- An aluminium tube with 1 mm walls and an 8 x 8 mm bore is clamped from both sides by two horizontal M3 bolts. This part keeps them from crushing it.
- Datum: midway between the bolts, at mid-height of the bore. The bolts lie at x = ±14, z = 0. The tube's open end is at x = 18.
- Two screw heads hang from the bore's roof at x = -5 and 11, down to z = 2.35. They are fitted first, and the part slides in under them.
- A 2 mm hexagon key must still reach both heads from below.
- Pupils fit it, and may start with either end.
- 800 a year.

The clamp force runs along the bolts, so the part needs length in that direction beside each bolt and little else. It is a tray, 36 mm long and 7.8 mm wide. The 8 mm bore can close by only 0.2 mm before the tray takes the load.

It is printed solid in PETG, lying on its side, so the bolts squeeze its layers together.

The tray lies on the bore's floor and is 6 mm high. Its top is at z = 2, which clears the screw heads by 0.35 mm. Floor and ends are 2.3 mm thick. Each bolt lies in an inside corner of 1.7 mm radius, so the two bolts also locate the tray lengthwise.

Four 3.4 mm holes through the floor, at x = ±5 and ±11, let the key through whichever end goes in first.

CAD program (OpenSCAD, mm):

```openscad
// Tube filler, drawn on its side as it is printed: y here is the brief's z, and z runs along the bolts.

$fn = 96;

eps = 0.01;

SIDES = [1, -1];
ROTOR_X = 104;
M3_CLEAR = 3.4;
LEAD_IN = 0.4;
TUBE = 10;
TUBE_WALL = 1;
TUBE_BORE = TUBE - 2 * TUBE_WALL;
FILLER_W = TUBE_BORE - 0.2;  // passes under the motor screws' heads
FILLER_H = 6;
FILLER_END = 8;
LEG_X = 101;
LEG_BOLT_PITCH = 28;
MOTOR_HOLE_R = 8;

module rounded_rectangle(w, h, r) {
    offset(r = r)
        square([w - 2 * r, h - 2 * r], center = true);
}

module profile() {
    difference() {
        translate([0, (FILLER_H - TUBE_BORE) / 2])
            rounded_rectangle(LEG_BOLT_PITCH + FILLER_END, FILLER_H, LEAD_IN);
        translate([0, (TUBE_BORE - M3_CLEAR) / 2])  // a bolt lies in each corner
            rounded_rectangle(LEG_BOLT_PITCH + M3_CLEAR, TUBE_BORE, M3_CLEAR / 2);
    }
}

module filler() {
    difference() {
        linear_extrude(height = FILLER_W, center = true)
            profile();
        // a key's way to both motor screws, whichever end goes in first
        for (s = SIDES, end = SIDES)
            translate([end * (ROTOR_X - LEG_X + s * MOTOR_HOLE_R), 0, 0])
                rotate([90, 0, 0])
                    cylinder(h = TUBE_BORE + 2 * eps, d = M3_CLEAR, center = true);
    }
}

filler();
```
